- Clear roof over the control bay of an engraving machine's cabinet. It keeps dust out and lets light in.
- Clear opening: 220 x 740 mm, framed by four rails. Their slots, 6.4 mm wide and 7.2 mm deep, face inward all round.
- The edge sits in a rubber channel made for 4 mm sheet, which fills the slot and has a 1.7 mm thick floor.
- A square post stands at three corners of the opening, its inner corner exactly at the opening's corner and rounded to a 2 mm radius. The rails end against the posts, so there is no slot there. At the fourth corner one rail runs on past the end of the other.
- Load: a tool of up to 5 kg put down in the middle.
- Room temperature may change by 30 K.
- 60 a year.

People will put tools on this roof, so I choose polycarbonate, which bends where acrylic or glass may crack. The channel fixes the thickness at 4 mm.

The sheet enters the slots by 5.5 mm on every side, which makes it 231 x 751 mm. The 1.7 mm rubber floor behind its edge takes up growth: 751 x 0.000065 x 30 = 1.5 mm, or about 0.7 mm at each end.

At three corners a post is in the way. I notch all four by 6.5 x 6.5 mm, so the pane fits whichever way it is turned, with 1 mm left to each post. The notch has a 3 mm inner radius, so a 5 mm cutter can rout it in the same pass as the outline, and there is no sharp corner to start a crack.

A 5 kg tool bows the sheet by about 3 mm by the plate formula for a long panel, too little to draw the edges out of the slots.

CAD program (CadQuery, mm):

```python
"""Roof pane."""

import cadquery as cq

DEPTH = 790
BAR = 25                                    # 25 series profile, slot 6
BAY = 220                                   # clear width of the control bay
SIDE = DEPTH - 2 * BAR
PANE = 4
PANE_BITE = 5.5

w, h = BAY, SIDE                            # clear opening

notches = (
    cq.Workplane("XY")
    .workplane(offset=-10)
    .rarray(1.5 * w - 1, 1.5 * h - 1, 2, 2)
    .rect(w / 2 + 1, h / 2 + 1)
    .extrude(20)
    .edges("|Z")
    .fillet(3)
)

result = (
    cq.Workplane("XY")
    .box(w + 2 * PANE_BITE, h + 2 * PANE_BITE, PANE)
    .cut(notches)
)
```
